Close the front of a microplate gripper's sliding mechanism, and stop its two jaws at the ends of their travel.

Datum: the drive pinion's axis in the case's front face; x across, y up, z forward, in mm.

- Case face: x ±38, y -30 to +25. On it stands a land 61.9 x 46.9, 1 high, corners R3.5, centred on the datum. M2.5 threads, 7.5 deep, at (±34.5, 11) and (±34.5, -15).
- Inside, the rails reach x ±30 and y ±18; the jaws sweep x ±28, y ±23 and z up to 14.
- Each jaw has a round-ended boss, 23.97 x 6.97, at y ±14.5. It runs forward to a finger arm whose underside lies at z 21.
- Each boss stops 5 mm either side of centre, against 89 N: the motor's peak of 0.4 N m on the pinion's radius of 4.5 mm, all of it on the boss that lands first.

Laboratory air, wiped with alcohol. We build 600 a year.

Cover and stops can be one piece. I mill it from 6061 bar, since 600 a year hardly repay a die, and paint only the outside. Pocket, slots and rear face are masked: a coat of some 0.05 mm would take up all the room on the land.

The outside follows the case face and is 16 mm deep, which leaves 5 mm to the finger arms. A pocket 62 x 47 mm drops over the land with 0.05 mm a side, so the land locates the hood. At 14.5 mm deep it clears the jaws by 0.5 mm and leaves a 1.5 mm front wall.

Two slots, 34.1 x 7.6 mm, let the bosses through. Their ends are the stops: (34.1 - 23.97) / 2 = 5.07 mm each way. They are rounded to 3.8 mm against the bosses' 3.5 mm, so the 89 N meets a close fit and not a sharp edge. At the sides a boss has 0.3 mm of room, so it never rubs.

The side walls are 7 mm thick because the screws go down through them. Their heads sit in 5 mm counterbores, 6 mm deep, with 1 mm of metal on either side.

The model, in build123d:

```python
"""Gripper hood."""

from functools import cache
from build123d import *

CLEAR = {2: 2.4, 2.5: 2.9, 3: 3.4, 4: 4.5, 5: 5.5, 6: 6.6, 8: 9}
HEAD = {2: 3.8, 2.5: 4.5, 3: 5.5, 4: 7, 5: 8.5, 6: 10, 8: 13}


class Sizes:
    """A group of named sizes."""

    def __init__(self, **sizes):
        self.__dict__.update(sizes)


AXLE = 23  # the pinion's axis above the tool face
BRACKET = Sizes(t=7, half=40, side_end=17, rear=28, rear_half=22, pilot=3, screws=(-26, 0, 26), screw=4, dowel=12, slot=7, slot_play=0.05, slot_depth=5.5)
BACK = Sizes(x=-48, t=10, ear=32.5, relief=17, tap=11)  # the relief lets the wrist's neck pass
CASE = Sizes(length=48, half=38, top=25, bottom=-AXLE - BRACKET.t, corner=2, front=4, room=(32, -27, 16.5), pocket_r=6.5, screw=2.5, tap=7.5, socket=8, socket_at=(-1, -9), post=25, tie=28,
             land=1, land_play=0.05, groove=(34, 2, 1), groove_at=(-25, -25))
CASE.screws = [(x, y) for x in (-34.5, 34.5) for y in (11, -15)]
CASE.posts = [(x, y) for x in (-25, 25) for y in (7, -21)]
CASE.face = BACK.x - BACK.t - CASE.length
HOOD = Sizes(length=16, wall=1.5, half=31, high=23.5, pocket_r=3.5, play=0.3, sink=6)
RAIL = Sizes(length=60, w=7, h=4.8, waist=5.8, pitch=15, offset=14.5, height=8, gap=1.5, block=(22.5, 17), holes=(8, 12), sink=2.3, pair=23, play=0.2)  # miniature 7; two carriages bear each finger's leverage
RAIL.groove = RAIL.offset - RAIL.play / 2  # its groove's middle: all the play lies on the pinion's side
JAW = Sizes(length=46, t=6, outer=23, boss=(24, 7), boss_height=7, pilot=1.5, lip=1.2, holes=16, counterbore=4.4, sink=2.2, tap=8.5, stroke=5, gaps=29)
DOWN = (Align.CENTER, Align.CENTER, Align.MAX)


def on_face(z, points, down=False):
    """Places for holes or screws in a face at height z that looks up, or down."""
    return [Location((x, y, z), (180 if down else 0, 0, 0)) for x, y in points]


def drilled(d, depth):
    Cylinder(d / 2, depth, align=DOWN, mode=Mode.SUBTRACT)


def counterbored(m, sink, depth):
    drilled(CLEAR[m], depth)
    drilled(HEAD[m] + 0.5, sink)


def rounded_box(half, bottom, top, r):
    with BuildSketch() as outline:
        with Locations((0, (bottom + top) / 2)):
            RectangleRounded(2 * half, top - bottom, r)
    return outline.sketch


def case_outline():
    return rounded_box(CASE.half, CASE.bottom, CASE.top, CASE.corner)


def hood_slots():
    """The jaws' bosses run in them and stop at their ends."""
    with BuildSketch() as slots:
        with Locations((0, RAIL.offset), (0, -RAIL.offset)):
            SlotOverall(JAW.boss[0] + 2 * JAW.stroke + 0.1, JAW.boss[1] + 2 * HOOD.play)
    return slots.sketch


@cache
def make_gripper_hood():
    with BuildPart() as hood:
        extrude(case_outline(), HOOD.length)
        extrude(rounded_box(HOOD.half, -HOOD.high, HOOD.high, HOOD.pocket_r), HOOD.length - HOOD.wall, mode=Mode.SUBTRACT)
        extrude(hood_slots(), HOOD.length, mode=Mode.SUBTRACT)
        with Locations(*on_face(HOOD.length, CASE.screws)):
            counterbored(CASE.screw, HOOD.sink, HOOD.length)
    return hood.part


result = make_gripper_hood()
```
